To free a fishing reel's spool, a small steel pinion is drawn along its axis. This part grips the pinion's groove and lifts it. Datum: the pinion's axis, and the groove's lower face as height 0; X points to the large gear.
- Groove: 4.7 mm wide, 5.4 mm across at its floor, between a flange of 8.1 mm below and the ends of the pinion's 11 teeth, 8.3 mm across, above. The pinion enters from +X and spins.
- Two fixed posts, 2.5 mm, at X -1.5, Y ±9.5, guide the part. Round each, a spring 3.6 mm across presses down with 1 to 2.5 N.
- At rest it lies on a slide of glass-filled nylon at height 0.1. The slide moves 5.2 mm toward +X; its two 31-degree ramps, at Y 5.2 to 8.1 either side, start at X -3.1 and rise 2.4 mm.
- The pinion must rise at least 2.2 mm.
- Room: within 12.6 mm of the axis, and X under 2.9.
- Greased; 6,000 a year.

The forces are a few newtons, while the part slides on two posts, two ramps and a spinning pinion. Moulded acetal suits that: it slides well on steel and, greased and so lightly loaded, on the ramps' glass-filled nylon, and gives all the shapes in one shot, parted at half its height.

It is a fork, open toward +X so that the pinion can slip in. The jaws are 5.8 mm apart round the 5.4 mm neck and reach 1 mm past the axis. They are 4.5 mm thick, so at rest they stand 0.1 mm clear of both sides of the groove. A lift of 2.4 mm then moves the pinion 2.3 mm. Bevels of 0.4 mm at the jaw tips lead them into the groove.

The posts run in 2.75 mm holes. Behind them, the lower edge is bevelled at 31 degrees to match the ramps, and the flat in front of the bevel rests on their tops at full lift. A spine behind the jaws makes the middle 3.5 mm deep. The outline stays within 12.2 mm of the axis.

The part in OpenSCAD (millimetres):

```openscad
// Yoke. Z runs along the pinion's axis, and the groove's lower face is at Z = 26.5.

$fn = 96;

PIN_D = 2.5;
PINION_NECK = [26.5, 31.2];
POSTS = [[-1.5, 9.5], [-1.5, -9.5]];
YOKE_Z = PINION_NECK[0] + 0.1;
YOKE_T = 4.5;
YOKE_BACK = -4;
YOKE_SPINE = -6.4;
RAMP_ANGLE = 31;
YOKE_LEAD = 0.4;  // bevels lead the yoke's jaws into the pinion's groove
eps = 0.01;

u = POSTS[0].x;
v = POSTS[0].y;
jaw = 2.9;

// [x, y, corner radius]
half = [
    [-jaw, jaw, jaw - 0.05],
    [u + 2.5, jaw, 0.5],
    [u + 2.5, v + 2.5, 2.4],
    [YOKE_BACK, v + 2.5, 2.4],
    [YOKE_BACK, 4.5, 0.4],
    [YOKE_SPINE, 3, 2],
];
corners = concat(
    half,
    [for (i = [len(half) - 1 : -1 : 0]) [half[i].x, -half[i].y, half[i][2]]]
);

function xy(c) = [c.x, c.y];
function unit(a) = a / norm(a);

// Points of the arc of radius r that rounds corner p between its neighbours a and b
function corner_arc(a, p, b, r) =
    let (
        d = unit(a - p),
        e = unit(b - p),
        h = acos(d * e) / 2,
        centre = p + unit(d + e) * r / sin(h),
        first = p + d * r / tan(h) - centre,
        start = atan2(first.y, first.x),
        turn = sign(cross(e, d)) * (180 - 2 * h),
        steps = ceil($fn * abs(turn) / 360)
    )
    [for (i = [0 : steps])
        centre + r * [cos(start + turn * i / steps), sin(start + turn * i / steps)]];

module rounded_polygon(corners) {
    n = len(corners);
    polygon([
        for (i = [0 : n - 1])
            each corner_arc(
                xy(corners[(i + n - 1) % n]),
                xy(corners[i]),
                xy(corners[(i + 1) % n]),
                corners[i][2]
            )
    ]);
}

// Extrudes an XZ profile along Y, centred on Y = 0
module along_y(length) {
    rotate([90, 0, 0])
        linear_extrude(length, center = true)
            children();
}

module bevel(z, side) {
    along_y(60)
        polygon([
            [u + 2.5 + eps, z - side * eps],
            [u + 2.5 - YOKE_LEAD - eps, z - side * eps],
            [u + 2.5 + eps, z + side * (YOKE_LEAD + eps)],
        ]);
}

module ramp() {
    along_y(10)
        polygon([
            [YOKE_BACK + 1, YOKE_Z - eps],
            [YOKE_BACK + 1, YOKE_Z],
            [YOKE_BACK - 2, YOKE_Z + 3 * tan(RAMP_ANGLE)],
            [YOKE_BACK - 2, YOKE_Z - eps],
        ]);
}

module yoke() {
    difference() {
        translate([0, 0, YOKE_Z])
            linear_extrude(YOKE_T)
                rounded_polygon(corners);

        bevel(YOKE_Z, 1);
        bevel(YOKE_Z + YOKE_T, -1);

        for (p = POSTS)
            translate([p.x, p.y, YOKE_Z - eps])
                cylinder(d = PIN_D + 0.25, h = YOKE_T + 2 * eps);

        for (side = [1, -1])
            translate([0, side * (4.9 + 10 / 2), 0])
                ramp();
    }
}

yoke();
```
